- Sits on the output shaft of a floor robot's gearbox. It drives one brush by belt and, through gear teeth, a second pulley that turns the other brush the opposite way.
- Datum: the gearbox's top face, on the shaft's axis.
- Shaft: steel, 2 mm, knurled, with its end at 5.35 and chamfered 0.3 mm at 45°; 250 rpm. Keep 0.25 mm off the top face.
- Second pulley: nylon, 23 teeth, module 0.5, 20° pressure angle, 11.5 mm away. Its teeth span 0.25 to 2.85.
- Belt: 1 mm square rubber, centred at 4.45. The brush's pulley has a groove floor of 18 mm and must turn at 125 rpm.
- Each belt slips at 7 mN·m on its brush.
- Make 200,000 a year.

Half speed at the brush fixes the groove. The belt's middle runs on 18 + 1 = 19 mm there, so here it must run on 9.5 mm, which gives a groove floor of 8.5 mm. The groove opens outward, so the square belt finds its way in.

The gear has 23 teeth of module 0.5, to turn the second pulley at equal speed on 11.5 mm centres. A slipping belt asks for 3.5 mN·m here, so the teeth carry only 3.5/5.75 = 0.6 N. Acetal runs well against the nylon.

The bore is 1.94 mm for a press on the 2 mm shaft. It ends in a cone that stops on the shaft's end and so sets the height. A 1.2 mm hole continues to the top.

A ring-shaped core from below evens out the walls. In the injection mould the teeth draw axially and two slides form the groove.

The part in CadQuery (millimetres):

```python
"""Drive pulley. z is measured from the floor; the gearbox's top face lies at z = 42.25."""

import math
import cadquery as cq

LEAD_IN = 0.3
SHAFT_D = 2
TIGHT = 0.06
VENT_D = 1.2
MODULE = 0.5
PRESSURE_ANGLE = 20
PULLEY_TEETH = 23
Z_PULLEY_GEAR = 42.5
Z_BELT = 46.7
Z_PULLEY_TOP = 48.4
Z_SHAFT = (15, 47.6)
SMALL_GROOVE_D = 8.5
PULLEY_H = 3.6
BELT = 1


def polar(r, angle):
    return r * math.cos(math.radians(angle)), r * math.sin(math.radians(angle))


def turned(*outline):
    """An outline of (r, z) turned about z."""
    return cq.Workplane("XZ").polyline(outline).close().revolve(360, (0, 0, 0), (0, 1, 0))


def rod(d, z0, z1):
    return cq.Workplane("XY", origin=(0, 0, z0)).circle(d / 2).extrude(z1 - z0)


def press_bore(mouth, end, out):
    """For a wheel on the end of a shaft: a lead-in, a cone on which the shaft's chamfer stops at end, and a vent hole."""
    r, way = (SHAFT_D - TIGHT) / 2, math.copysign(1, end - mouth)
    cone = lambda radius: (radius, end + way * (SHAFT_D / 2 - LEAD_IN - radius))
    return turned((0, mouth), (r + LEAD_IN, mouth), (r, mouth + way * LEAD_IN), cone(r), cone(VENT_D / 2), (VENT_D / 2, out), (0, out))


def flank(module, teeth, thickness, r):
    """Half the angle that an involute tooth takes up at radius r."""
    involute = lambda a: math.tan(a) - a
    pitch, angle = module * teeth / 2, math.radians(PRESSURE_ANGLE)
    return math.degrees(thickness / (2 * pitch) + involute(angle) - involute(math.acos(min(1, pitch * math.cos(angle) / r))))


def spur_gear(teeth, backlash, z0, z1):
    """Involute teeth, the first on +x."""
    pitch = MODULE * teeth / 2
    root, tip = pitch - 1.25 * MODULE, pitch + MODULE
    middle = pitch - 0.2 * MODULE
    half = lambda r: flank(MODULE, teeth, math.pi * MODULE / 2 - backlash, r)
    plan = cq.Workplane("XY", origin=(0, 0, z0)).moveTo(*polar(root, -half(root)))
    for k in range(teeth):
        at = 360 * k / teeth
        plan = (
            plan.threePointArc(polar(middle, at - half(middle)), polar(tip, at - half(tip)))
            .lineTo(*polar(tip, at + half(tip)))
            .threePointArc(polar(middle, at + half(middle)), polar(root, at + half(root)))
        )
        if k < teeth - 1:
            plan = plan.lineTo(*polar(root, at + 360 / teeth - half(root)))
    return plan.close().extrude(z1 - z0)


def belt_groove(d):
    """The groove for a square belt, about z = Z_BELT."""
    floor, mouth = BELT / 2 + 0.1, BELT / 2 + 0.5
    return turned((d / 2, Z_BELT - floor), (d / 2 + 3, Z_BELT - mouth), (d / 2 + 3, Z_BELT + mouth), (d / 2, Z_BELT + floor))


teeth_top = Z_BELT - PULLEY_H / 2 + 0.2

result = (
    spur_gear(PULLEY_TEETH, 0.08, Z_PULLEY_GEAR, teeth_top)
    .union(rod(SMALL_GROOVE_D + 1.8, teeth_top, Z_PULLEY_TOP))
    .cut(belt_groove(SMALL_GROOVE_D))
    .cut(press_bore(Z_PULLEY_GEAR, Z_SHAFT[1], Z_PULLEY_TOP))
    .cut(turned((2.1, Z_PULLEY_GEAR), (3.6, Z_PULLEY_GEAR), (3.45, Z_BELT - 0.4), (2.25, Z_BELT - 0.4)))  # cored from below
)
```
